For narrow drains we run a tractor of about 25 kg on six small wheels, and each needs a tyre: 150 a year. The tyre is bonded to an aluminium hub 58 mm in diameter and 21.5 mm wide. From the axle, the hull's underside is 40 mm down, and round the middle wheels a side plate is cut away to a radius of 52 mm. When the tractor rocks, two wheels may carry all the weight, about 120 N each, and one wheel may take a side's full drive of 8.5 N m. The floor is wet, gritty and often curved, rising toward the outside of the wheel.

Grip on wet grit calls for natural rubber, and 150 a year justify a simple press mould. The diameter is 96 mm: a radius of 48 leaves 8 mm under the hull and 4 mm to the side plate.

The tyre is 21 mm wide. Its outer edge has an 8 mm bevel, so that on a curved floor the tyre bears on a face and not on a corner. Twenty-four grooves, 3.5 mm wide and 4 mm deep, give water and grit somewhere to go. They run straight across and the bevel narrows one way, so the tyre draws from a two-plate mould that parts at its flat side.

The bore is 58.1 mm, which leaves 0.05 mm all round for adhesive. At full drive the bond carries 8.5 / 0.029 = 293 N over 3,800 mm², under 0.1 MPa.

The model, in FreeCAD:

```python
"""Small tyre."""

import FreeCAD as App
import Part
from FreeCAD import Vector

SMALL_D, SMALL_HUB_D, SMALL_W, SMALL_GROOVES = 96, 58, 21, 24
SLOT_L, SLOT_W = 8, 3.5

profile = Part.makePolygon([
    Vector(SMALL_HUB_D / 2 + 0.05, 0, 0),
    Vector(SMALL_D / 2, 0, 0),
    Vector(SMALL_D / 2, 0, SMALL_W - 8),
    Vector(SMALL_D / 2 - 8, 0, SMALL_W),
    Vector(SMALL_HUB_D / 2 + 0.05, 0, SMALL_W),
    Vector(SMALL_HUB_D / 2 + 0.05, 0, 0),
])
tyre = Part.Face(profile).revolve(Vector(0, 0, 0), Vector(0, 0, 1), 360)

# Radial groove with a round inner end, open at the tread
x_in = SMALL_D / 2 - SLOT_L / 2
x_out = SMALL_D / 2 + SLOT_L / 2
r = SLOT_W / 2
p1 = Vector(x_out, -r, 0)
p2 = Vector(x_in + r, -r, 0)
p3 = Vector(x_in + r, r, 0)
p4 = Vector(x_out, r, 0)
slot = Part.Wire([
    Part.LineSegment(p1, p2).toShape(),
    Part.Arc(p2, Vector(x_in, 0, 0), p3).toShape(),
    Part.LineSegment(p3, p4).toShape(),
    Part.LineSegment(p4, p1).toShape(),
])
groove = Part.Face(slot).extrude(Vector(0, 0, SMALL_W))

grooves = [
    groove.rotated(Vector(0, 0, 0), Vector(0, 0, 1), i * 360 / SMALL_GROOVES)
    for i in range(SMALL_GROOVES)
]
tyre = tyre.cut(grooves)

result = tyre
Part.show(result)
```
